Design the body of a 46 g tethered crawler, which is also its spring. At rest its sides hang 26° down; two links roll them up by about 40° and back once a second, and each end must then snap between an arched and a hollow shape, taking two legs along. All positions are on the flat, from the servo's output axis, x forward. The servo case, 12.2 mm wide, passes down through the body from x = -6.1 to 16.7, and its ears take M2 screws at x = -8.6 and 19.2, each with a 4.5 mm rubber washer above the body and another below, which let it bend at the screw. Link posts stand on M2 screws at y = ±26, each with a 12 mm disc of the body's own sheet bonded underneath to spread its moment, and load the body crosswise with 6 N, 15 mm up; a stalled drive may overload it. Legs hang from M2 screws at x = ±77.8, y = ±30, each with a 2 mm locating pip 4 mm outboard, turned 20° toward mid-body. Flat, the body may fill 220 by 85 mm; ten a year are used indoors, and it may be a wearing part.

A flat sheet can be both body and spring if its ends are preloaded. I laser-cut two open loops and a bridge from 0.762 mm PETG shim, 200.6 by 75 mm, with 15 mm ribbons. Each loop's rivet holes lie 16 mm apart; drawn together and riveted, they buckle the loop into its two shapes.

With the sides 26° down over 22 mm each, the bridge bends to R48, which gives 1,730 x 0.381/48 = 14 MPa. That leaves room for the peaks at corners, so these are rounded: R2 in the front notches, R3 at the bridge's other corners and in the window.

The window is 23.1 mm long, so its ends locate the servo with 0.15 mm of play each and leave 1.25 mm of sheet beside each ear hole. It is 27 mm wide, so the straps ahead of the case and behind it are free to bend. Screw and pip holes are 2.2 mm.

CAD program (CadQuery, mm):

```python
"""Chassis. Origin: on the servo's axis, under the crest of the bridge."""

import math
import cadquery as cq

FRONT, REAR, LEFT, RIGHT = 1, -1, 1, -1
ENDS, SIDES = (FRONT, REAR), (RIGHT, LEFT)
CORNERS = [(end, side) for end in ENDS for side in SIDES]
CLEARANCE_HOLE = 2.2  # ISO 273 fine
SERVO_LENGTH = 22.8
SERVO_AXIS = 6.1  # from the case's rear end
EAR_PITCH = 27.8
SERVO_X = SERVO_LENGTH / 2 - SERVO_AXIS
EAR_X = {end: SERVO_X + end * EAR_PITCH / 2 for end in (REAR, FRONT)}
SHEET = 0.762  # 0.030 inch shim, for the robot's stiffness and its jump; half of this folds up under the robot's weight
LENGTH = 200.6
WIDTH = 75
RIBBON = 15
LOCK = 16  # the two rivet holes of a loop are cut this far apart
RIVET_HOLE = 4
BRIDGE_REAR = 15.8
BRIDGE_FRONT = 27.5
BRIDGE_NOSE = 11  # half the bridge's front edge
BRIDGE_R = 3  # also at all six corners of the window
NOTCH_R = 2  # the front ribbons bend to and fro at their roots, where a pointed notch would start a crack
WINDOW_WIDTH = 27
WINDOW_CHAMFER = 7
WINDOW_PLAY = 0.15  # the window's ends locate the servo
POST_Y = 26
INNER_Y = WIDTH / 2 - RIBBON
LEG_X = LENGTH / 2 - 1.5 * RIBBON
LEG_Y = (WIDTH - RIBBON) / 2
RIVET_X = LEG_X + RIBBON
ROLL = 26  # each side ribbon falls outward by this angle
ROLL_Y = 22  # where the bridge's curve ends
ARM_BENDS = [(27, -20, 8, 11.5), (41, -34, 9, 5), (56, -42, 9, 3)]  # x, skew, width, angle
CORNER_BENDS = [(26, 3.5, 3.2), (55, 7.6, 8.5), (84, 5, 9.4)]  # degrees round the corner, angle of the upper tip, of the lower tip
CORNER_BEND_WIDTH = 3
LEG_TOE = 20  # outer edges turned toward mid-body
PIP_Y = 4  # outward from the screw


class Bend:  # middle of a curved zone on the flat, the way across it, its width, and how far it turns down
    def __init__(self, x, y, heading, width, angle):
        self.x, self.y, self.heading, self.width, self.angle = x, y, heading, width, angle


BRIDGE_BEND = Bend(0, 0, 90, 2 * ROLL_Y, 2 * ROLL)


def arm_bends(end, side):
    """The curved zones of one arm, from the bridge to the rivet. The right tips lie on top."""
    rows = [(x, LEG_Y, skew, width, angle) for x, skew, width, angle in ARM_BENDS]
    for round_by, upper, lower in CORNER_BENDS:
        x = LEG_X + RIBBON * math.sin(math.radians(round_by))
        y = LEG_Y - RIBBON + RIBBON * math.cos(math.radians(round_by))
        rows.append((x, y, -round_by, CORNER_BEND_WIDTH, upper if side == RIGHT else lower))
    return [Bend(end * x, side * y, side * (skew if end == FRONT else 180 - skew), width, angle) for x, y, skew, width, angle in rows]


def bend_radius(bend):
    """Radius of the sheet's middle layer."""
    return bend.width / math.radians(bend.angle)


def bend_start(bend):
    return cq.Location((bend.x, bend.y, 0), (0, 0, 1), bend.heading) * cq.Location((-bend.width / 2, 0, 0))


def bend_turn(bend, angle):
    centre = cq.Location((0, 0, SHEET / 2 - bend_radius(bend)))
    return centre * cq.Location((0, 0, 0), (0, 1, 0), angle) * centre.inverse


def past(side, bends=()):
    """Where the flat of one side ribbon lies beyond the bridge and these bends."""
    place = cq.Location()
    for bend in [Bend(0, side * ROLL_Y / 2, side * 90, ROLL_Y, ROLL), *bends]:
        place = place * bend_start(bend) * bend_turn(bend, bend.angle) * cq.Location((-bend.width, 0, 0)) * bend_start(bend).inverse
    return place


def band(bend, start=0, width=LENGTH):
    """A strip of the flat that runs along a bend."""
    strip = cq.Workplane(origin=(start + width / 2, 0, 0)).box(width, 2 * LENGTH, RIBBON)
    return cq.Workplane(obj=strip.val().moved(bend_start(bend)))


def curved(patch, bend):
    """A patch of the flat, laid round its bend."""
    radius = bend_radius(bend)
    under = radius - SHEET / 2

    def plan(edge):
        points = edge.positions([k / 10 for k in range(11)])
        return cq.Edge.makeSpline([cq.Vector(under * math.sin((p.x - bend.width / 2) / radius), p.y, -RIBBON) for p in points])

    face = patch.faces("<Z").val().moved(bend_start(bend).inverse)
    rims = [face.outerWire(), *face.innerWires()]
    outline, *holes = [cq.Wire.combine([plan(edge) for edge in rim.Edges()], 1e-5)[0] for rim in rims]
    drum = cq.Workplane("XZ", origin=(0, LENGTH, -under)).circle(under).extrude(2 * LENGTH).faces("%CYLINDER").val()
    skin = drum.intersect(cq.Solid.extrudeLinear(outline, holes, cq.Vector(0, 0, 2 * RIBBON))).Faces()[0]
    thick = skin.thicken(math.copysign(SHEET, skin.normalAt().z))
    return cq.Solid.makeSolid(thick.Shells()[0]).moved(bend_start(bend) * bend_turn(bend, bend.angle / 2))


def leg_on_blank(end, side):
    return cq.Location((end * LEG_X, side * LEG_Y, 0), (0, 0, 1), end * side * LEG_TOE)


def chassis_blank():
    """The sheet as it is cut: two open loops and the bridge between them."""
    shoulder = BRIDGE_FRONT - (INNER_Y - BRIDGE_NOSE)
    window = (
        cq.Workplane(origin=(SERVO_X, 0, 0))
        .rect(SERVO_LENGTH + 2 * WINDOW_PLAY, WINDOW_WIDTH)
        .extrude(SHEET)
        .edges("|Z and >X")
        .chamfer(WINDOW_CHAMFER)
        .edges("|Z")
        .fillet(BRIDGE_R)
    )
    inside = cq.Workplane().rect(LENGTH - 2 * RIBBON, 2 * INNER_Y).extrude(SHEET).edges("|Z").fillet(RIBBON / 2)
    tips = cq.Workplane().rarray(2 * RIVET_X, LOCK, 2, 2).circle(RIBBON / 2).extrude(SHEET)
    rivet_holes = cq.Workplane().rarray(2 * RIVET_X, LOCK, 2, 2).circle(RIVET_HOLE / 2).extrude(SHEET)
    bridge = (
        cq.Workplane()
        .polyline([(-BRIDGE_REAR, -INNER_Y), (shoulder, -INNER_Y), (BRIDGE_FRONT, -BRIDGE_NOSE), (BRIDGE_FRONT, BRIDGE_NOSE), (shoulder, INNER_Y), (-BRIDGE_REAR, INNER_Y)])
        .close()
        .extrude(SHEET)
    )
    screws = [(0, POST_Y, 0), (0, -POST_Y, 0), *[(x, 0, 0) for x in EAR_X.values()]]
    for end, side in CORNERS:  # each leg's screw and pip
        for y in (0, side * PIP_Y):
            screws.append((leg_on_blank(end, side) * cq.Location((0, y, 0))).toTuple()[0])
    return (
        cq.Workplane()
        .rect(LENGTH, WIDTH)
        .extrude(SHEET)
        .edges("|Z")
        .fillet(1.5 * RIBBON)
        .cut(inside)
        .cut(cq.Workplane().rect(LENGTH, LOCK).extrude(SHEET))
        .union(tips)
        .cut(rivet_holes)
        .union(bridge)
        .edges("|Z")
        .filter(lambda e: round(e.Center().x, 3) in (-BRIDGE_REAR, BRIDGE_FRONT))
        .fillet(BRIDGE_R)
        .edges("|Z")
        .filter(lambda e: round(e.Center().x, 3) == round(shoulder, 3))
        .fillet(NOTCH_R)
        .cut(window)
        .cut(cq.Workplane().pushPoints(screws).circle(CLEARANCE_HOLE / 2).extrude(SHEET))
    )


def chassis_panels():
    """The blank, patch by patch, each where the sprung sheet has it."""
    blank = chassis_blank()
    middle = cq.Workplane().box(LEG_X, BRIDGE_BEND.width, RIBBON)
    panels = [curved(blank.intersect(middle), BRIDGE_BEND).moved(past(RIGHT))]
    for side in SIDES:
        ribbon = blank.cut(middle).solids(">Y" if side == LEFT else "<Y")
        for end in ENDS:
            bends = arm_bends(end, side)
            arm, ribbon = ribbon.intersect(band(bends[0])), ribbon.cut(band(bends[0]))
            for done, bend in enumerate(bends):
                panels.append(curved(arm.intersect(band(bend, 0, bend.width)), bend).moved(past(side, bends[:done])))
                flat = arm.intersect(band(bend, bend.width))
                if bend != bends[-1]:
                    following = band(bends[done + 1])
                    arm, flat = flat.intersect(following), flat.cut(following)
                panels.append(flat.val().moved(past(side, bends[: done + 1])))
        panels.append(ribbon.val().moved(past(side)))
    return panels


panels = chassis_panels()

result = cq.Workplane(obj=panels[0].fuse(*panels[1:]).clean())
```
